- Right wall of the cage round a racing drone's pilot camera; it also holds up the nose of the top plate.
- Datum: the camera's pivot, x forward, z up.
- The camera is 20 mm wide and fits between this wall and its mirror image. Each flank has M2 threads 4 mm deep: one at the pivot, one 5 mm below it when the camera looks level.
- Tilt is set by hand from 0 to 50 degrees up and must stop at both ends. The M2 screw heads, 3.8 mm across and 2 mm high, should be sheltered from knocks.
- Top plate at z = 13: M3 screws from above at x = 8 and -17, 3 mm out from the camera's flank.
- Support at z = -17: an M3 screw from below at x = 8, also 3 mm out.
- An action camera on the top plate loads the two walls together with 30 N in a crash.
- 100 a year, plus as many mirrored.

Threads in the edges and a thin web for the camera call for a solid piece with a pocket, so I mill it from 7075-T6. At 100 a year this needs no casting tool.

The wall is 6 mm thick, which leaves 1.5 mm of metal on each side of an M3 thread. Inside the rim it is pocketed to a 2 mm web. The M2 x 5 camera screws then reach 3 mm into the camera, and their 2 mm heads sit below the rim, inside the 4 mm deep pocket.

The pivot hole is 2.1 mm. Round it runs an arc slot of 5 mm radius and the same width, spanning 50 degrees, so its ends are the tilt stops.

Solid bosses remain only where the M3 screws enter: 4.5 mm deep at the top and 6 mm at the foot. The front edge bows forward as a continuous rim from foot to top. Three windows through the web take out weight. There is also a 1.5 mm spare hole behind the pivot.

The model, in CadQuery:

```python
"""Right cage side. It lies on its inner face, with the camera's pivot at the origin: x is forward, y is the brief's z (up), and z points away from the camera."""

import math

import cadquery as cq

M3 = 3
ARM_T = 5
PLATE_T = 2
STANDOFF_L = 28
RAIL_Y = 13
FLOOR_Z = ARM_T + PLATE_T
ROOF_Z = FLOOR_Z + STANDOFF_L
PIVOT_X = 64
PIVOT_Z = 22
TILT_MOST, TILT_SCREW = 50, 5  # the tilt's arc slot
CAMERA_W = 20
CAGE_T, CAGE_WEB, CAGE_FRONT_SCREW, CAGE_REAR_SCREW, CAGE_BOSS, CAGE_FOOT, PIVOT_HOLE = 6, 2, 72, 47, 4.5, 6, 2.1
SPARE_HOLE_AT, SPARE_HOLE = (-3.8, 0.4), 1.5
CAGE_TOP, CAGE_SOLE = ROOF_Z - PIVOT_Z, ARM_T - PIVOT_Z
CAGE_BOW = [(12, CAGE_SOLE), (15.2, -1), (12.5, CAGE_TOP)]
CAGE_BACK = [(-20, CAGE_TOP, 0.5), (-20, CAGE_TOP - CAGE_BOSS, 1), (-10, CAGE_TOP - CAGE_BOSS, 6), (-5.5, 1.5, 8), (-5.5, -5, 5), (0, -9, 3), (4.5, -9.5, 1.4), (4.5, CAGE_SOLE, 0.5)]
CAGE_POCKET = [(-13.5, 2, 1.4), (-13.5, 10.6, 1.4), (4.5, 10.6, 1.4), (5.3, CAGE_TOP - CAGE_BOSS, 1), (11.6, CAGE_TOP - CAGE_BOSS, 1.4), (13, -1, 30), (11.4, CAGE_SOLE + CAGE_FOOT, 1.4), (-9, CAGE_SOLE + CAGE_FOOT, 1.4)]
CAGE_WINDOWS = [[(-8.5, 10.6, 1.4), (-1.2, 10.6, 1.4), (-1.6, 0.5, 1.4)],
                [(0.8, CAGE_TOP - CAGE_BOSS, 1.4), (11.6, CAGE_TOP - CAGE_BOSS, 1.4), (12.6, 1.5, 1.4), (1.2, 3, 1.4)],
                [(5.6, -0.6, 1.4), (12.7, -1, 1.4), (11.4, CAGE_SOLE + CAGE_FOOT, 1.4), (5.2, CAGE_SOLE + CAGE_FOOT, 1.4), (7, -5, 6)]]


def round_corners(body, corners):
    """Fillets the upright edge at each (x, y, corner radius)."""
    for x, y, r in corners:
        body = body.edges("|Z").edges(cq.selectors.NearestToPointSelector((x, y, CAGE_T / 2))).fillet(r)
    return body


def rounded(corners):
    """A prism on a polygon of (x, y, corner radius)."""
    prism = cq.Workplane("XY").polyline([c[:2] for c in corners]).close().extrude(CAGE_T)
    return round_corners(prism, corners)


def cage_outline():
    plate = (
        cq.Workplane("XY")
        .moveTo(*CAGE_BOW[0])
        .threePointArc(*CAGE_BOW[1:])
        .polyline([c[:2] for c in CAGE_BACK], includeCurrent=True)
        .close()
        .extrude(CAGE_T)
    )
    return round_corners(plate, CAGE_BACK)


def tilt_slot():
    """Its ends stop the camera's tilt."""
    def polar(radius, angle):
        a = math.radians(angle)
        return radius * math.cos(a), radius * math.sin(a)

    inner, outer = TILT_SCREW - PIVOT_HOLE / 2, TILT_SCREW + PIVOT_HOLE / 2
    start, middle, end = -90, TILT_MOST / 2 - 90, TILT_MOST - 90
    return (
        cq.Workplane("XY")
        .moveTo(*polar(inner, start))
        .threePointArc(polar(inner, middle), polar(inner, end))
        .tangentArcPoint(polar(outer, end), relative=False)
        .threePointArc(polar(outer, middle), polar(outer, start))
        .tangentArcPoint(polar(inner, start), relative=False)
        .close()
        .extrude(CAGE_T)
    )


screw_z = RAIL_Y - CAMERA_W / 2

side = cage_outline().cut(rounded(CAGE_POCKET).translate((0, 0, CAGE_WEB)))
for window in CAGE_WINDOWS:
    side = side.cut(rounded(window))
side = side.cut(cq.Workplane("XY").circle(PIVOT_HOLE / 2).extrude(CAGE_T))
side = side.cut(tilt_slot())
side = side.cut(cq.Workplane("XY").center(*SPARE_HOLE_AT).circle(SPARE_HOLE / 2).extrude(CAGE_T))

top_screws = (
    cq.Workplane("XZ", origin=(0, CAGE_TOP, screw_z))
    .pushPoints([(x - PIVOT_X, 0) for x in (CAGE_FRONT_SCREW, CAGE_REAR_SCREW)])
    .circle(M3 / 2)
    .extrude(CAGE_BOSS + 0.5)
)
foot_screw = (
    cq.Workplane("XZ", origin=(CAGE_FRONT_SCREW - PIVOT_X, CAGE_SOLE, screw_z))
    .circle(M3 / 2)
    .extrude(-(CAGE_FOOT + 0.5))
)

result = side.cut(top_screws).cut(foot_screw)
```
